A finger cuff's strap needs its fixed end held so that it can be changed when worn. Design the piece that clamps it; 750 a year.

The cuff's body offers a flat side, 24 mm long, from 2 mm below the top of the finger (our datum) to 17 mm above. The strap is hook-and-loop tape, 13 mm wide and 1 thick. It comes up from below against the middle of that side and ends 14 mm up. The body has two pilot holes, 1.6 mm in diameter and 4.7 deep, ±9 mm from the middle and 4 mm up, for countersunk 2 × 6 mm plastics screws with 3.8 mm heads. The strap pulls downward with about 8 N. Other fingers brush past the outside, so nothing may catch on it.

Clamping is the whole job, so the plate covers the body's side and has a pocket for the strap, 0.6 mm deep and 13.4 wide. The tape is 1 mm thick, so the screws squeeze it by 0.4 mm while the plate's ends seat firmly on the body.

The screws sit at ±9 mm, outside the pocket, and don't pierce the tape. Their heads are sunk 0.5 mm below the face, and the outer edges are rounded all the way round, so that a neighbouring finger slides past. With that sinking, 4.1 mm of each screw enters the 4.7 mm holes.

A finger would catch on square edges at the plate's two ends, and most of all on the flare's corners, for the flare stands 0.8 mm proud of the face. So a round of 0.8 mm runs along the top, down both ends and round those corners; the foot's edge has 1 mm, which lets that round run past it. The recesses over the screw heads are 4.2 mm wide, down to the countersinks. Sintered holes come out tight, and at 3.8 mm, the width of the heads, a head might jam before it is fully sunk.

The plate is 2.4 mm thick, which leaves 1.8 behind the pocket, and it flares outward at the foot, where the strap leaves it. It is 25 mm long and so covers the body's edges by 0.5 mm at each end. A fine groove, 0.3 mm deep, runs up the middle of the outer face and leaves 1.5 mm between it and the pocket. Sintered PA12 gives the pocket and the flare in one step and takes black dye.

The part in CadQuery (millimetres):

```python
"""Side plate. Clamps the strap's end to the block; it lies to the left of x = 0."""

import cadquery as cq

BLOCK_L = 24
BLOCK_H = 17
SIDE_T, SIDE_FOOT = 2.4, -2
SIDE_SCREW_Y, SIDE_SCREW_Z, SIDE_SINK, STRAP_GAP = 9, 4, 0.5, 0.6
BAND_W = 13
SIDE_ROUND, HEAD_HOLE = 0.8, 4.2  # outer edges; recesses over the screw heads, with play for sintering


def slab(x0, x1, y0, y1, z0, z1):
    """A box between limits."""
    return cq.Workplane("XY").box(x1 - x0, y1 - y0, z1 - z0, centered=False).translate((x0, y0, z0))


end = BLOCK_L / 2 + 0.5
section = [(0, SIDE_FOOT), (0, BLOCK_H), (-SIDE_T, BLOCK_H), (-SIDE_T, 1.5), (-SIDE_T - 1.2, SIDE_FOOT + 0.4)]
plate = (
    cq.Workplane("XZ")
    .polyline(section)
    .close()
    .extrude(end, both=True)
    .edges(cq.selectors.NearestToPointSelector((-SIDE_T, 0, 1.5)))
    .fillet(4)
    .edges(cq.selectors.NearestToPointSelector((-SIDE_T - 1.2, 0, SIDE_FOOT + 0.4)))
    .fillet(1)  # the foot's radius must exceed SIDE_ROUND
    .edges("|X and >Z")
    .fillet(2)
)
# From the top edge the round runs on by itself, down both ends and round the flare's corners
plate = plate.edges(cq.selectors.NearestToPointSelector((-SIDE_T, 0, BLOCK_H))).fillet(SIDE_ROUND)
plate = plate.cut(slab(-STRAP_GAP, 0, -BAND_W / 2 - 0.2, BAND_W / 2 + 0.2, SIDE_FOOT, BLOCK_H - 2))
plate = plate.cut(slab(-2 * SIDE_T, 0.3 - SIDE_T, -0.3, 0.3, 2, BLOCK_H))

screws = [(0, -SIDE_SCREW_Y), (0, SIDE_SCREW_Y)]
plate = (
    plate.copyWorkplane(cq.Workplane("ZY", origin=(SIDE_SINK - SIDE_T, 0, SIDE_SCREW_Z)))
    .pushPoints(screws)
    .cskHole(2 * 1.1, 2 * 1.9, 90)
    .pushPoints(screws)
    .circle(HEAD_HOLE / 2)
    .extrude(SIDE_T, combine="cut")
)

result = plate
```
